Above a drone's slide-in battery lies an aluminium plate with windows and screw heads that the pack would catch on. Two of these parts, one to each side, give it a smooth ceiling.

Datum: the plate's underside at the drone's centre; y runs aft, z up.

- Battery: 99 mm wide, from y -68 to 152 mm, top at z -5.4 mm. It slides along y by hand and needs at least 1 mm of free height.
- Plate: 3.4 mm holes at x ±35 mm, y -35, 40 and 115 mm, with room for nuts above.
- Other screws' heads, 5.7 mm across and 1.7 mm high, hang from the plate at x ±35 mm, y ±13 mm.
- The shell's tail wall begins at y 158 mm.
- On a hard landing the pack rebounds with 42 N on each part.
- 200 a year, -20 to 55 °C, no lubricant.

This is a dry sliding strip, so I choose acetal, which slides well without grease and takes up little water.

Its section is 10 x 4 mm. Four millimetres below the plate leaves 1.4 mm above the battery. At 216 mm long it runs from y -60 to 156 mm, so it bridges the plate's windows for almost the whole travel and stops short of the tail wall.

Three M3 countersunk screws hold it, in the plate's holes. The countersinks are 7.6 mm wide, which sinks the heads 0.4 mm below the sliding face. Two 6.2 mm holes go right through and clear the other screws' heads, so the strip lies flat on the plate.

The outline, with 3 mm corners, and the clearance holes are laser cut from sheet. The screw holes are then drilled and countersunk in a jig.

The part in build123d (millimetres):

```python
"""Battery rail. The origin is the middle of its sliding face, at x ±35, y 48, z -4 from the brief's datum; z points up, toward the plate."""

from build123d import *

M3_CLEAR = 3.4
RAIL, RAIL_R, RAIL_AT, RAIL_SCREWS = (10, 216, 4), 3, (35, 48), (-83, -8, 67)  # acetal strips over the battery
RAIL_SINK, RAIL_RELIEF = 0.4, 6.2  # keeps their screws' heads off the battery; holes for the heads of the other screws in the plate
POWER_SCREWS = [(side * RAIL_AT[0], y) for side in (-1, 1) for y in (-13, 13)]


def rail_blank():
    with BuildPart() as blank:
        with BuildSketch():
            RectangleRounded(*RAIL[:2], RAIL_R)
            with Locations(*((0, y - RAIL_AT[1]) for x, y in POWER_SCREWS if x > 0)):
                Circle(RAIL_RELIEF / 2, mode=Mode.SUBTRACT)
        extrude(amount=RAIL[2])
    return blank.part


with BuildPart() as rail:
    add(rail_blank())
    with Locations(*(Location((0, y, 0), (180, 0, 0)) for y in RAIL_SCREWS)):
        CounterSinkHole(M3_CLEAR / 2, M3_CLEAR + RAIL_SINK, counter_sink_angle=90)

result = rail.part
```
